A planet gear in a gearbox needs a fixed axle between the two cheeks of its carrier. Heights run from the carrier's rear face.

- Rear cheek: 0 to 4.5, hole 15.03 mm. Front cheek: 27.5 to 33.5, hole 12 mm.
- Between them, 3 mm needles 17.8 mm long roll directly on the axle, which must be 15 mm there. A washer with a 15.2 mm bore lies at each side.
- The axle goes in from the rear, through washers and needles already in place. Its running surface mustn't be scored on the way, and it must stop at the right depth by itself.
- It may not stand out of either face, turn or creep.
- Load 2,720 N across the middle, and 5,430 in an emergency stop.
- 4,500 a year.

Needles rolling directly on the axle call for bearing steel: 100Cr6, turned, hardened through and ground on head, track and tip.

A plain pin would drag its running surface through a tight hole. This one is stepped. The 15 mm track passes the 15.03 mm hole free, and only at the end do the 15.07 mm head and the 12.04 mm tip enter their holes, each 0.04 mm tight. The step between track and tip meets the front cheek at 27.5 and is the stop. The tip's 0.8 mm chamfer leads the pin through washers and needles.

It is 32.9 mm long and ends 0.3 mm below both faces of the carrier.

Strength isn't critical. In an emergency stop each cheek takes 2,715 N, and bending in the middle is 2,715 x 7.05 / 331 = 58 MPa. The 15 mm serves the needles.

The model, in CadQuery:

```python
"""Planet pin. Head and tip are pressed into the carrier's cheeks; the tip leads it through washers and needles, and its shoulder is the stop.

z = 0 is the head's end, 0.3 inside the carrier's rear face, and z runs toward the tip. X_CAGE is the station of that rear face.
"""

import cadquery as cq

SLIP = 0.03  # the track's play in the rear cheek's hole
PRESS = 0.04  # on a ground pin or shank that is pressed in
EDGE, LEAD_IN, MOUTH = 0.5, 0.8, 0.3
X_PLANETS = 87
PIN_D = 15
PIN_TIP_D = 12
PIN_SINK = 0.3
PIN_HEAD_HOLE = PIN_D + SLIP  # the needles' track passes through it untouched
X_CAGE = 71
CAGE_L = 33.5
WINDOW_L = 23

X_PIN, X_WINDOW = X_CAGE + PIN_SINK, (X_PLANETS - WINDOW_L / 2, X_PLANETS + WINDOW_L / 2)
X_TIP = X_CAGE + CAGE_L - PIN_SINK
HEAD_R, TRACK_R, TIP_R = (PIN_HEAD_HOLE + PRESS) / 2, PIN_D / 2, (PIN_TIP_D + PRESS) / 2

# The half section as (radius, station), revolved about z
PIN_OUTSIDE = [
    (0, X_PIN),
    (HEAD_R - MOUTH, X_PIN), (HEAD_R, X_PIN + MOUTH),
    (HEAD_R, X_WINDOW[0] - EDGE), (TRACK_R, X_WINDOW[0]),
    (TRACK_R, X_WINDOW[1] - EDGE), (TRACK_R - EDGE, X_WINDOW[1]),
    (TIP_R, X_WINDOW[1]),
    (TIP_R, X_TIP - LEAD_IN), (TIP_R - LEAD_IN, X_TIP),
    (0, X_TIP),
]

pin = (
    cq.Workplane("XZ")
    .polyline(PIN_OUTSIDE)
    .close()
    .revolve(360, (0, 0), (0, 1))
    .translate((0, 0, -X_PIN))
)

result = pin
```
